A robot's column rises through a 1.5 mm steel deck. So that the deck can slide in round it, a slot runs from the column to the back, and this piece closes the slot last. Datum: the column's axis at deck level, x right, y back.
- The slot is 200 wide and starts from a 200 mm hole round the arm's base, which is 196 across.
- A tube ends it at y = 316, its top 10 mm above the deck; a wall stands at y = 356.
- M4 threads lie in a rail under the deck at (±70, 296).
- Just above the deck, the turning column reaches 98 from its axis, and a lug on it 108.
- The piece can only come in from the left, behind the column, over that tube.
- It must lie flush. 100 a year, painted like the deck.

To lie flush it has the deck's own thickness: a flat 1.5 mm DC01 sheet, laser-cut and powder coated. It is 199 mm wide, 0.5 short of each side of the slot, and ends 0.5 short of the tube.

The front edge is an arc of 204 mm diameter round the arm, so it never rubs.

Its two horns are unequal because of the way in. The sheet travels from left to right, raised over the tube and pushed back about 40 mm, as far as the wall allows. The right horn leads and has to pass behind the column. Its front edge slopes from y = 75 at the side to 70 at the arc, so on the way its nearest point is at 110 and clears even the lug's 108, by about 2 mm. The left horn never passes the column and can start at 35.

The price is an open corner of about 30 × 50 mm at the right, where crumbs can fall through. Two 4.5 mm holes take the screws.

CAD program (CadQuery, mm):

```python
"""Deck insert, in the cabinet's coordinates: the column's axis stands at x = 286, y = 742, and the deck's top lies at z = 945."""

import cadquery as cq

CLEAR = {2: 2.4, 3: 3.4, 4: 4.5, 5: 5.5, 6: 6.6, 8: 9.0, 10: 11.0}
FOOT_AT = (286, 742, 708)  # middle of the arm's foot, sunk in the cabinet

BASE_D = 196
DEPTH = 1170
POST = 72
DECK = 945
WELL = 535
SKIN = 1.5
TUBE = 40
BACK = DEPTH - POST
DECK_RAILS = (WELL + SKIN + TUBE / 2, BACK - 1.5 * TUBE)
INSERT_SCREWS = (FOOT_AT[0] - 70, FOOT_AT[0] + 70)
DECK_HOLE = BASE_D + 4

(x, y, _), half, back = FOOT_AT, DECK_HOLE / 2 - 0.5, BACK - TUBE - 0.5

result = (
    cq.Workplane("XY", origin=(0, 0, DECK))
    .polyline([(x - half, y + 35), (x + half, y + 75), (x + half, back), (x - half, back)])
    .close()
    .extrude(-SKIN)
    .pushPoints([(x, y)])
    .circle((DECK_HOLE + 4) / 2)
    .cutBlind(-SKIN)
    .pushPoints([(sx, DECK_RAILS[1]) for sx in INSERT_SCREWS])
    .circle(CLEAR[4] / 2)
    .cutBlind(-SKIN)
)
```
